Please design the core sheet of an eight-pole rotor. The core is two packs, each 33 mm long, end to end on one shaft. Datum: the shaft's axis and its key.

The shaft's seat is 31.92 across and is bonded; the key is 10 wide and its top stands 19 from the axis. Each pack carries eight magnets with flat backs: 23 wide, 33 long, 5 thick in the middle and 1.6 at the edges, with their crowns at radius 38. They are glued on, then wrapped in glass tape. To cancel cogging, the second pack's magnets must stand 7.5° round from the first's, on the same straight key.

Peak torque is 42 N m and top speed 4,000 r/min. The price allows one tool for both packs, and sheets must leave it joined. Yearly: 3,900,000.

One tool has to give two magnet positions. I set the eight seats 3.75° off the key: a pack that is turned over then shows them 3.75° to the other side, which makes 7.5°.

The sheet is 0.5 mm M400-50A, stamped; thin sheets limit eddy currents from the stator's slots. The seats are flats 33 from the axis, so a 5 mm magnet crowns at 38. They are 23.2 wide, between ribs that reach a diameter of 71. The ribs stand only about 0.5 up the magnets' sides, enough to place them while the glue cures.

The bore is 32, which leaves 0.04 all round for bond. The keyway is 10.1 wide and ends at 19.3, clear of the key's top. At 42 N m the key sees 42 / 0.016 = 2.6 kN, spread over both packs.

Four half-sheared pegs on a 52 mm circle join each sheet to the next. A pack is 65 of these and one end sheet, which the same tool pierces right through at the four places, so that it doesn't hold on to the pack before it.

The model, in build123d:

```python
"""Rotor lamination."""

import math
from build123d import *

SHEET = 0.5
LOCK_D, LOCK_H, LOCK_GRIP = 1.5, 0.3, 0.02  # half-sheared pegs: the die presses each sheet into the one before, and gives out whole packs
POLES, SKEW = 8, 7.5
MAGNET_SEAT = 33
MAGNET_W = 23
MAGNET_T = 5
CORE_D = 71
ROTOR_LOCK_PCD = 52
CORE_SEAT_D = 32
KEY_W = 10
KEY_H = 8
KEY_SUNK = 5


def polar(radius, angle):
    return radius * math.cos(math.radians(angle)), radius * math.sin(math.radians(angle))


def four(pcd, angle):
    return [polar(pcd / 2, angle + 90 * k) for k in range(4)]


UP = (Align.CENTER, Align.CENTER, Align.MIN)


def core_rim():
    """Eight seats between ribs, half the skew off the key: a pack that is turned over carries the other row of magnets."""
    with BuildSketch() as rim:
        Circle(CORE_D / 2)
        with PolarLocations(MAGNET_SEAT, POLES, SKEW / 2):
            Rectangle(MAGNET_T, MAGNET_W + 0.2, align=(Align.MIN, Align.CENTER), mode=Mode.SUBTRACT)
    return rim.sketch


def rotor_outline():
    with BuildSketch() as sheet:
        add(core_rim())
        Circle(CORE_SEAT_D / 2, mode=Mode.SUBTRACT)
        RectangleRounded(KEY_W + 0.1, CORE_SEAT_D / 2 - KEY_SUNK + KEY_H + 0.3, 0.4, align=(Align.CENTER, Align.MIN), mode=Mode.SUBTRACT)
    return sheet.sketch


ROTOR_LOCKS = four(ROTOR_LOCK_PCD, 45)
shape = rotor_outline()
locks = ROTOR_LOCKS
end = False

with BuildPart() as sheet:
    extrude(shape, SHEET)
    with Locations(*locks):
        Cylinder(LOCK_D / 2, SHEET if end else LOCK_H, align=UP, mode=Mode.SUBTRACT)
        if not end:
            with Locations((0, 0, SHEET)):
                Cylinder((LOCK_D + LOCK_GRIP) / 2, LOCK_H, align=UP)

result = sheet.part
```
